- Large gear of a spindle drive's low range.
- Datum: the shaft's shoulder, 38 in diameter, against which the wheel's upper face rests; z points up the shaft.
- Shaft: 30.05 in diameter, with a key 8 wide that stands into the wheel, and a circlip whose groove begins at z = -24.
- Mate: a hardened spur pinion, 22 teeth, module 2.5, 20 degrees, at 110 centres, with its teeth from z = -24 to 0. It slides into mesh from above, at a standstill.
- Room: another gear turns 4 above the wheel, an oil level lies at z = -33, and a fixed tube's wall passes 86 from the axis.
- Torque 116 N m. Out of mesh it turns at up to 4,500 rpm.
- Oil is sprayed on the mesh.
- Quantity: 40 a year.

The centre distance settles the teeth: 2 x 110 / 2.5 - 22 = 66. The tip diameter is then 170, which passes the fixed tube by about 1 mm.

The wheel fills the 24 mm between shoulder and circlip, so the whole width of the pinion bears. 116 N m is 1.4 kN at the pitch circle. With a form factor of 0.42 the teeth bend with about 56 MPa, which is low. Wear from shifting and the hardened mate decide the material: 16MnCr5, hobbed, case-hardened and ground.

The body is a plain disc. At 4,500 rpm its rim runs at 40 m/s, a hoop stress of only about 13 MPa, so it needs no web or rim of its own.

The 30 mm bore is shrunk on by 0.05 mm, which keeps the wheel true, and has a broached keyway. The teeth are chamfered by 1.5 mm at their upper end, where the pinion enters.

The part in CadQuery (millimetres):

```python
"""Lay wheel. Here z = 0 is its lower face, so the shaft's shoulder lies at z = 24."""

import math
import cadquery as cq

KEY = {12: (4, 4, 2.5, 1.8), 19: (6, 6, 3.5, 2.8), 20: (6, 6, 3.5, 2.8), 24: (8, 7, 4, 3.3), 25: (8, 7, 4, 3.3), 28: (8, 7, 4, 3.3), 30: (8, 7, 4, 3.3),
       40: (12, 8, 5, 3.3), 50: (14, 9, 5.5, 3.8)}  # DIN 6885 by shaft: width, height, depth in shaft, in hub
MODULE = 2.5
LAY_BIG = 66
LOW_GEAR_Z = (1894, 1918)
TOOTH_LEAD = 1.5


def extent(span):
    return span[1] - span[0]


def gear_face(module, teeth, turn=0.0, backlash=0.06):
    """Involute teeth of 20 degrees; one tooth stands at the angle turn. backlash: in modules, off each tooth."""
    pitch = module * teeth / 2
    base, tip, root = pitch * math.cos(math.radians(20)), pitch + module, pitch - 1.25 * module

    def involute(r):
        angle = math.acos(min(base / r, 1))
        return math.tan(angle) - angle

    def flank(r, tooth, side):
        half = (math.pi / 2 - backlash) / teeth + involute(pitch) - involute(r)
        angle = math.radians(turn) + 2 * math.pi * tooth / teeth + side * half
        return r * math.cos(angle), r * math.sin(angle)

    low = max(base, root)
    radii = [low + (tip - low) * share for share in (0, 0.15, 0.4, 0.7, 1)]
    face = cq.Workplane("XY").moveTo(*flank(root, 0, -1))
    for k in range(teeth):
        if low > root:
            face = face.lineTo(*flank(low, k, -1))
        face = (
            face.spline([flank(r, k, -1) for r in radii[1:]], includeCurrent=True)
            .threePointArc(flank(tip, k, 0), flank(tip, k, 1))
            .spline([flank(r, k, 1) for r in radii[-2::-1]], includeCurrent=True)
        )
        if low > root:
            face = face.lineTo(*flank(root, k, 1))
        face = face.threePointArc(flank(root, k + 0.5, 0), flank(root, k + 1, -1))
    return face.close()


teeth = LAY_BIG
width = extent(LOW_GEAR_Z)
hole = 30
lead = TOOTH_LEAD
tip = MODULE * (teeth + 2) / 2

# the chamfer on teeth that slide into mesh, at their upper end
tooth_lead = (
    cq.Workplane("XZ")
    .polyline([(tip - 2 * lead, width + lead), (tip + lead, width + lead), (tip + lead, width - 2 * lead)])
    .close()
    .revolve(360, (0, 0, 0), (0, 1, 0))
)

keyway = cq.Workplane("XY").box(hole / 2 + KEY[hole][3], KEY[hole][0], width, centered=(False, True, False))

wheel = (
    gear_face(MODULE, teeth)
    .extrude(width)
    .cut(tooth_lead)
    .faces(">Z").workplane(origin=(0, 0, width))
    .hole(hole)
    .edges(cq.selectors.RadiusNthSelector(0))
    .chamfer(1)
    .cut(keyway)
)

result = wheel
```
